A turbine's coupling half is shrunk and keyed on the end of its shaft. We want a plate that also holds it against the shaft's shoulder, so that it cannot creep off in years of running at 1,500 rpm. Torque does not pass through the plate.

The datum is the floor of the recess in the coupling's outer face. The recess is 150 mm in diameter and 15 mm deep. The coupling's bore is 70 mm with a 1 mm chamfer, and its keyway is 20 mm wide, with its floor 39.8 mm from the axis. The shaft stops 1 mm below the datum and has a central M20 thread, 42 mm deep.

The generator's half faces the coupling, so nothing may stand out of the recess. The powerhouse is damp. One per turbine, 40 a year.

The plate must press on the coupling alone and stay inside a 15 mm recess. A plain disc turned from C45 bar does both. It is painted against the damp, all but the face that bears on the coupling and the seat of the screw's head, as paint there would settle and slacken the screw. Head and seat are painted over once the screw is tight.

It is 94 mm in diameter. Beyond the bore's chamfer it bears on a ring 11 mm wide, and it still overlaps the coupling by 6 mm at the keyway's corners, which lie 41 mm from the axis. Because the shaft ends 1 mm lower, tightening the screw always pulls on the coupling.

A hexagon M20 head is 12.5 mm high and would leave only 2.5 mm of the recess for the plate. I use one countersunk screw in the middle, in a 22 mm hole with a 45 mm countersink at 90°. That sink is (45 − 22) / 2 = 11.5 mm deep. A thickness of 14 mm leaves 2.5 mm of straight hole beneath it, and the plate's face lies 1 mm below the coupling's. The screw is set with thread locker, as nothing else keeps it from working loose.

The part in FreeCAD (millimetres):

```python
"""End plate."""

import FreeCAD as App
import Part
from FreeCAD import Vector

CLEAR = {3: 3.4, 4: 4.5, 5: 5.5, 6: 6.6, 8: 9, 10: 11, 12: 13.5, 16: 17.5, 20: 22}
SUNK = {16: (33.6, 10, 36), 20: (40.3, 12, 45)}  # ISO 10642: head, key, countersink
END_PLATE_D = 94
END_PLATE_T = 14
DRAW_THREAD = 20

plate = Part.makeCylinder(END_PLATE_D / 2, END_PLATE_T)
top_rim = [e for e in plate.Edges if abs(e.CenterOfMass.z - END_PLATE_T) < 1e-6]
plate = plate.makeChamfer(1, top_rim)

hole_r = CLEAR[DRAW_THREAD] / 2
sink_r = SUNK[DRAW_THREAD][2] / 2
sink_depth = sink_r - hole_r  # 90 degree countersink
plate = plate.cut(Part.makeCylinder(hole_r, END_PLATE_T))
plate = plate.cut(Part.makeCone(hole_r, sink_r, sink_depth, Vector(0, 0, END_PLATE_T - sink_depth)))

result = plate
Part.show(result)
```
